Each robot forearm has two domed covers, one per side, and each needs a seal against coolant to IP67. That makes 2,400 a year.

The wrist axis is the datum, X along the forearm. The flat rim's outline is symmetrical about X. Tangents join these arcs: radius 35.5 about (0, 0), hollow 120 about (4, 156), 150 about (98, −101), 110 about (177, −61) and 30 about (223, 7).

Five M4 screws pass at (22, ±30.5), (113, ±41.5) and (245, 0). Round each, the cover has a round stop, 7 mm across and 1.6 mm high, that bears on the forearm. Elsewhere the gap is 1.6 mm. The cover's rim is 3 mm wide, with a boss 12 mm across round each screw. A pocket of 31.5 mm radius lies round the datum, and belts run inside the rim, so keep the middle open up to X = 236.

The stops fix the gap at 1.6 mm, so I choose nitrile sheet 2 mm thick, of 40 Shore A, which is squeezed by 20%. A steel-rule die cuts the whole outline at once, and one shape serves both sides because it is symmetrical.

The outer edge lies 0.3 mm inside the rim, so nothing shows or gets torn. The band is 3.5 mm wide, and the cover's rim presses on the outer 2.7 mm of it. Round the datum its inner edge is at 31.7 mm radius, just outside the pocket.

At each screw the band widens into an eye of 6 mm radius with a 7.4 mm hole. The stop passes through with 0.2 mm to spare all round, and the rubber seals on both sides of it wherever the rim has room. The window ends at X = 238. Beyond it the end is solid, and the screw at 245 sits in that tongue.

The model, in build123d:

```python
"""Forearm gasket."""

import math
from build123d import *

GASKET = 2
GASKET_EYE = 6
GASKET_STOP = 7
UP = (0, 0, 1)


def at_z(z, points):
    return [(x, y, z) for x, y in points]


FOREARM_SIDE = [(4, 156, -120), (98, -101, 150), (177, -61, 110), (223, 7, 30)]
FOREARM_OUTLINE = [(0, 0, 35.5), *[(x, -y, r) for x, y, r in FOREARM_SIDE], *FOREARM_SIDE[::-1]]
FOREARM_WINDOW = (88, 236, 48, 8)
FOREARM_COVER_SCREWS = [(22, -30.5), (113, -41.5), (245, 0), (113, 41.5), (22, 30.5)]


def chain(circles, inset=0):
    """Arcs (start, middle, end) round a chain of circles, anticlockwise; straight tangents lie between them."""
    rings = [(x, y, r - inset) for x, y, r in circles]
    normals = [math.atan2(b[1] - a[1], b[0] - a[0]) - math.acos((a[2] - b[2]) / math.dist(a[:2], b[:2])) for a, b in zip(rings, rings[1:] + rings[:1])]
    arcs = []
    for (x, y, r), come, go in zip(rings, normals[-1:] + normals, normals):
        sweep = (go - come) % math.tau if r > 0 else -((come - go) % math.tau)
        arcs.append([(x + r * math.cos(come + sweep * f), y + r * math.sin(come + sweep * f)) for f in (0, 0.5, 1)])
    return arcs


def outline(circles, inset=0, z=0):
    arcs = [at_z(z, arc) for arc in chain(circles, inset)]
    edges = [edge for arc, after in zip(arcs, arcs[1:] + arcs[:1]) for edge in (Edge.make_three_point_arc(*arc), Edge.make_line(arc[2], after[0]))]
    return Face(Wire(edges))


def oblong(length, width, r, about=(0, 0)):
    return [(about[0] + i * (length / 2 - r), about[1] + j * (width / 2 - r), r) for i, j in ((1, -1), (1, 1), (-1, 1), (-1, -1))]


edge = outline(FOREARM_OUTLINE, 0.3)
window = outline(FOREARM_OUTLINE, 3.8) & outline(oblong(2 * FOREARM_WINDOW[1] + 4, 120, 2))
screws = FOREARM_COVER_SCREWS
eye = GASKET_EYE

with BuildPart() as piece:
    with BuildSketch():
        with Locations(*screws):
            Circle(eye)
        add(edge - window)
        add(edge, mode=Mode.INTERSECT)
        with Locations(*screws):
            Circle(GASKET_STOP / 2 + 0.2, mode=Mode.SUBTRACT)
    extrude(amount=GASKET, dir=UP)

result = piece.part
```
